- This countershaft links two spur stages in a grease-packed gear case. One gear is fixed on it, and it drives another.
- Datum: the inner face of the gear cover; sizes run inwards.
- Bearings: 10 × 22 × 6 mm. One lies from −6 to 0, the other in a seat from 37 to 43. The shaft needs 0.3 mm of end float.
- Driving gear on the shaft: 65 teeth, module 1, 10 mm wide, bore 12 mm with a 4 mm keyway, from 16.5 to 26.5.
- Driven gear: 69 teeth, module 1.25, 14 mm wide, from 1.5 to 15.5, on an axis 53.75 mm away. It must turn at 1/4.06 of the shaft's speed.
- Torque: 10.3 N m rated, twice that at the current limit, at 232 rpm.
- Yearly need: 300.

The ratio asks for a 17-tooth pinion of module 1.25. Its tooth roots lie at 9.1 mm radius. A loose pinion keyed on a 12 mm shaft would have only 1.3 mm left over its keyway, so I cut the teeth into the shaft itself.

A rated tooth force of 10.3 / 0.0106 = 970 N bends the teeth with about 180 MPa, and twice that at the limit. I choose 16MnCr5, turned, hobbed and case-hardened, with the seats ground afterwards. The 10 and 12 mm seats beside the pinion are smaller than its root, so the hob runs out freely at both ends.

The pinion is 15.2 mm long, a little more than its mate. Its inner end is the shoulder that locates the 65-tooth gear. That gear's key is only 8 mm long, so its seat is ground to 12.03 mm and the press fit helps. The body is 36.7 mm long between the journals, which leaves the 0.3 mm of float.

CAD program (CadQuery, mm):

```python
"""Second shaft, along z. The gear cover's inner face lies at z = -63, and +z runs inwards."""

import math
import cadquery as cq


def sin(degrees):
    return math.sin(math.radians(degrees))


def cos(degrees):
    return math.cos(math.radians(degrees))


def polar(radius, degrees, centre=(0, 0)):
    return centre[0] + radius * cos(degrees), centre[1] + radius * sin(degrees)


THIRD = (1.25, 17, 69)
BACKLASH = 0.08
SECOND_X = -46.5
THIRD_X = -61.5
COUNTER_D, JOURNAL_D, COUNTER_BEARING, COUNTER_FLOAT = 12, 10, (22, 6), 0.3  # 6900
CAP_X = 71  # from the origin to the gear cover's outer face, at z = -71
COVER_T, CASE_DEPTH, CASE_FLOOR = 8, 45, 8
CASE_X = COVER_T - CAP_X
MOTOR_X = CASE_X + CASE_DEPTH


def turned(start, end, diameter, edge):
    """A cylinder along z with both ends chamfered."""
    return (
        cq.Workplane("XY", origin=(0, 0, start))
        .circle(diameter / 2)
        .extrude(end - start)
        .edges("%CIRCLE")
        .chamfer(edge)
    )


def gear(start, end, module, teeth, thinner=BACKLASH / 2, addendum=1, dedendum=1.25):
    """Involute teeth of 20 degrees, one of them on +x."""
    pitch = module * teeth / 2
    base, tip, root = pitch * cos(20), pitch + addendum * module, pitch - dedendum * module

    def half_angle(radius):
        roll = math.acos(min(base / radius, 1))
        return math.degrees((math.pi * module / 2 - thinner) / (2 * pitch) + math.tan(math.radians(20)) - math.radians(20) - math.tan(roll) + roll)

    flank = (base + tip) / 2
    profile = cq.Workplane("XY", origin=(0, 0, start))
    for k in range(teeth):
        middle = k * 360 / teeth
        foot = polar(root, middle - half_angle(base))
        profile = profile.lineTo(*foot) if k else profile.moveTo(*foot)
        profile = (
            profile.lineTo(*polar(base, middle - half_angle(base)))
            .threePointArc(polar(flank, middle - half_angle(flank)), polar(tip, middle - half_angle(tip)))
            .threePointArc(polar(tip, middle), polar(tip, middle + half_angle(tip)))
            .threePointArc(polar(flank, middle + half_angle(flank)), polar(base, middle + half_angle(base)))
            .lineTo(*polar(root, middle + half_angle(base)))
        )
    return profile.close().extrude(end - start)


def shaft_keyway(diameter, width, depth, middle, length):
    """DIN 6885, on +x."""
    return (
        cq.Workplane("YZ", origin=(diameter / 2 - depth, 0, middle))
        .slot2D(length, width, 90)
        .extrude(depth)
    )


COUNTER_KEYWAY = (8, 4, 2.5)
COUNTER_FIT = COUNTER_D + 0.03
JOURNAL_FIT = JOURNAL_D + 0.01
FLOOR_X = MOTOR_X - CASE_FLOOR
COUNTER_X = FLOOR_X - COUNTER_FLOAT
SECOND_PINION = (THIRD_X - 0.2, SECOND_X)


def countershaft(stage, pinion, key_middle):
    width = COUNTER_BEARING[1]
    return (
        turned(CASE_X - width, COUNTER_X + width, JOURNAL_FIT, edge=0.3)
        .union(turned(CASE_X, COUNTER_X, COUNTER_FIT, edge=0.3))
        .union(gear(*pinion, stage[0], stage[1]))
        .cut(shaft_keyway(COUNTER_D + 0.04, *COUNTER_KEYWAY[1:], key_middle, COUNTER_KEYWAY[0]))
    )


SECOND_KEY_X = SECOND_X + 5

result = countershaft(THIRD, SECOND_PINION, SECOND_KEY_X)
```
